A robot's forearm ends in a fork of two flat plates, and the wrist hangs between their tips. Halfway along we want a cross-piece that keeps the plates parallel.

The plates are 6 mm thick, with inner faces 58 mm apart. Each has two countersunk holes for M3 × 12 screws, 20 mm apart across the forearm. From the line of these holes there is 12 mm of room each way along the forearm: a motor's leads lie on one side and the wrist swings on the other. Across the forearm the plates extend 32 mm to each side of the centre.

With the payload held out sideways, the fork is twisted by 2.6 N m. The elbow and shoulder carry every gram of this part. Yearly need: 100.

The twist pushes the plates past each other with 2.6 N m / 64 mm = 41 N, measured between their middles. That is little, so the brace is sized by its screws.

It is a bar of 6061-T6, 58 mm long, 28 mm wide and 8 mm thick. At each end two M3 threads, 8 mm deep and 20 mm apart, stop it from pivoting on a single screw. The 8 mm thickness leaves 2.5 mm of metal on each side of a thread, and 8 mm free to the leads and to the wrist.

A rounded opening, 16 × 36 mm, takes out 11 g of 35. It leaves two rails 6 mm wide in line with the screws.

Outline and opening are milled from plate, and the ends are drilled and tapped in a jig.

CAD program (CadQuery, mm):

```python
"""Fork brace."""

import math
import cadquery as cq

PITCH = {2: 0.4, 2.5: 0.45, 3: 0.5, 4: 0.7, 5: 0.8, 6: 1}

FORK_IN = 29
BRACE_THICK, BRACE_HALF = 8, 14
BRACE_SCREWS = [(0, -10, FORK_IN), (0, 10, FORK_IN)]


def tapped(d, depth):
    core = d - PITCH[d]
    drilled = depth + 2 * PITCH[d]
    tip = drilled + core / 2 * math.tan(math.radians(20))
    return (
        cq.Workplane("XZ")
        .polyline([(0, 0), (d / 2, 0), (d / 2, -depth), (core / 2, -depth), (core / 2, -drilled), (0, -tip)])
        .close()
        .revolve(360, (0, 0), (0, 1))
    )


brace = (
    cq.Workplane("YZ")
    .rect(2 * BRACE_HALF, 2 * FORK_IN)
    .extrude(BRACE_THICK / 2, both=True)
)
window = cq.Workplane("YZ").slot2D(36, 16, 90).extrude(BRACE_THICK, both=True)
brace = brace.cut(window)

for place in BRACE_SCREWS:
    screw = tapped(3, 8).translate(place)
    brace = brace.cut(screw).cut(screw.mirror("XY"))

result = brace
```
